Fixed half of a quick coupling that hangs instruments of up to 2.7 kg under a drone; 79 N in a 3 g landing. 1,000 a year.

- Datum: the mating face, heights upward, in mm. A cradle lies on top at 17.
- The instrument's lock ring has a 36.2 bore up to 9.8, and three 3 mm pins, 120° apart, reaching in to radius 15. It turns 100°. Locked, the pins are centred at 4.5. With the faces together, a spring holds the free ring 0.5 lower; the pins must be caught from 1.4 lower, while the faces are still 0.9 apart.
- Key pins of 3 and 4 stand 4 proud of the instrument, at 10.5 either side of the axis.
- Four M2.5 countersunk screws enter from below on a 15.2 square.
- A contact block, 13.9 across with side tabs, sits in the middle.
- A sprung 5 mm button, centred at 13.5, moves 1.7 inward. Its 2.5 mm cross pin, at radius 18.3, must reach down into a notch of the ring, which lies where a ring pin came in once the ring is locked.
- Rain, grit, frequent changes.

Most of this part is round and it wears with every change, so I turn it from 6061 and anodise it. A 36 mm spigot fits the ring with 0.1 mm all round, below a 42 mm head.

The ring's pins run in a groove 3.3 mm high, above a 3 mm flange that carries the load. They come in through three 4 mm entries. Next to each entry a 10° ramp is milled into the flange. It lifts the pin by 1.4 mm, so an easy turn closes the last 0.9 mm between the faces and loads the spring by 0.5 mm. A hole takes a 2.5 mm stop pin that ends the ring's travel.

Key holes of 3.1 and 4.1 mm let an instrument mate one way only. The screws are countersunk so that the mating face stays flat. The contacts sit in a 14 mm bore with a slot for their tabs.

The button's radial bore stops 2 mm short of that bore. A slot below it lets the cross pin reach the ring.

CAD program (OpenSCAD, mm):

```openscad
// Coupling socket, the right way up; its mating face lies at z = 204.

$fn = 96;
eps = 0.01;

SIDES = [-1, 1];
FINE_CLEAR = 2.7;
CRADLE_Z = 221;
COUPLING_D = 42;
COUPLING_SPIGOT = 36;
COUPLING_GROOVE_D = 28;
CONTACT_D = 14;
COUPLING_Z = [204, 207, 210.3, 214];  // mating face, the groove's floor and roof, underside of the head
COUPLING_SCREWS = [for (sx = SIDES, sy = SIDES) [sx * 7.6, sy * 7.6]];
COUPLING_KEYS = [[-10.5, 3], [10.5, 4]];  // x and diameter: the instrument mates one way only
CONTACT_TABS = [-9, 11];  // a short and a long tab clock and seat the contacts
CONTACT_TAB = [4, 1.5];
RING_PIN_D = 3;
RING_PIN_Z = 208.5;
RING_PINS = [90, 210, 330];
RING_STOP_D = 2.5;
RING_STOP_R = 15.6;
RING_STOP_LONG = 12;
RING_STOP_ANGLE = asin((RING_PIN_D + RING_STOP_D) / 2 / RING_STOP_R);
RING_TURN = 120 - 2 * RING_STOP_ANGLE;
PLUG_SINK = 5.8;
// from its entry each pin climbs a ramp, whose middle lies so many degrees on
LEAD_ANGLE = 10;
LEAD_LONG = 8;
LEAD_AHEAD = 16;
LEAD_FLOOR = 14.2;
LATCH_D = 5;
LATCH_Z = 217.5;
LATCH_R = [15, 23.5];
LATCH_TRAVEL = 1.7;
LATCH_ANGLE = RING_PINS[0] + RING_TURN;  // the release button lies over an entry
LATCH_FITTED = 6;
CATCH_D = 2.5;
CATCH_LONG = 8;
CATCH_R = 18.3;
CATCH_LOW = 210.6;
CATCH_SLOT = 3;

MATING_Z = COUPLING_Z[0];
SOCKET_OUTSIDE = [
    [COUPLING_SPIGOT / 2 - 0.5, MATING_Z],
    [COUPLING_SPIGOT / 2, MATING_Z + 0.5],
    [COUPLING_SPIGOT / 2, COUPLING_Z[3]],
    [COUPLING_D / 2, COUPLING_Z[3]],
    [COUPLING_D / 2, CRADLE_Z - 0.5],
    [COUPLING_D / 2 - 0.5, CRADLE_Z]
];
ENTRY_W = 4;
ENTRY_R = COUPLING_GROOVE_D / 2 + 2.2;
LEADS = [for (angle = RING_PINS) angle + RING_TURN - LEAD_AHEAD];
// a pin's middle: along the groove, and its height
LEAD_PATH = [
    [0.5 - LEAD_LONG / 2, RING_PIN_Z],
    [0.5 + LEAD_LONG / 2, RING_PIN_Z - LEAD_LONG * tan(LEAD_ANGLE)]
];
CATCH_ENDS = [CATCH_R - LATCH_TRAVEL - CATCH_D / 2, CATCH_R + CATCH_D / 2];
LATCH_FLOOR = LATCH_R[0] - LATCH_FITTED;


// A slot along x, of overall length and width.
module oval(size) {
    hull()
        for (side = SIDES)
            translate([side * (size[0] - size[1]) / 2, 0])
                circle(d = size[1]);
}

// Revolves (radius, station) points about the Z axis.
module turned(profile) {
    rotate_extrude()
        polygon(profile);
}

// A hole of this depth, up from the mating face.
module bore(d, depth) {
    translate([0, 0, MATING_Z - eps])
        cylinder(d = d, h = depth + eps);
}

module countersink(d) {
    translate([0, 0, MATING_Z - 0.5])
        cylinder(r1 = d / 2 + 0.5, r2 = 1, h = d / 2 - 0.5);
}

// From the mating face up: the slot for the tabs of a contact insert.
module contact_tabs() {
    translate([0, (CONTACT_TABS[0] + CONTACT_TABS[1]) / 2, MATING_Z - eps])
        rotate([0, 0, 90])
            linear_extrude(CONTACT_TAB[1] + eps)
                oval([CONTACT_TABS[1] - CONTACT_TABS[0], CONTACT_TAB[0]]);
}

module socket() {
    difference() {
        turned(concat([[CONTACT_D / 2, MATING_Z]], SOCKET_OUTSIDE, [[CONTACT_D / 2, CRADLE_Z]]));

        turned([
            [COUPLING_GROOVE_D / 2, COUPLING_Z[1]],
            [20, COUPLING_Z[1]],
            [20, COUPLING_Z[2]],
            [COUPLING_GROOVE_D / 2, COUPLING_Z[2]]
        ]);

        for (angle = RING_PINS)  // the ring's pins come in here
            rotate([0, 0, angle + RING_TURN])
                translate([ENTRY_R + 3, 0, MATING_Z - eps])
                    linear_extrude(COUPLING_Z[1] - MATING_Z + 2 * eps)
                        oval([6 + ENTRY_W, ENTRY_W]);

        rotate([0, 0, RING_PINS[0] - RING_STOP_ANGLE])
            translate([RING_STOP_R, 0, 0])
                bore(RING_STOP_D - 0.02, RING_STOP_LONG + 0.5);

        for (key = COUPLING_KEYS)
            translate([key[0], 0, 0])
                bore(key[1] + 0.1, 6);

        contact_tabs();

        for (at = COUPLING_SCREWS)
            translate([at[0], at[1], 0]) {
                bore(FINE_CLEAR, CRADLE_Z - MATING_Z + eps);
                countersink(PLUG_SINK);
            }

        for (angle = LEADS)
            rotate([0, 0, angle])
                translate([LEAD_FLOOR, 0, 0])
                    rotate([90, 0, 90])
                        linear_extrude(COUPLING_SPIGOT / 2 - LEAD_FLOOR + eps)
                            hull()
                                for (at = LEAD_PATH)
                                    translate(at)
                                        circle(d = RING_PIN_D);

        rotate([0, 0, LATCH_ANGLE]) {
            translate([LATCH_FLOOR, 0, LATCH_Z])
                rotate([0, 90, 0])
                    cylinder(d = LATCH_D, h = COUPLING_D / 2);

            translate([(CATCH_ENDS[0] + CATCH_ENDS[1]) / 2, 0, COUPLING_Z[2] - eps])
                linear_extrude(CATCH_LOW + CATCH_LONG + 0.4 - COUPLING_Z[2] + eps)
                    oval([CATCH_ENDS[1] - CATCH_ENDS[0], CATCH_SLOT]);
        }
    }
}

socket();
```
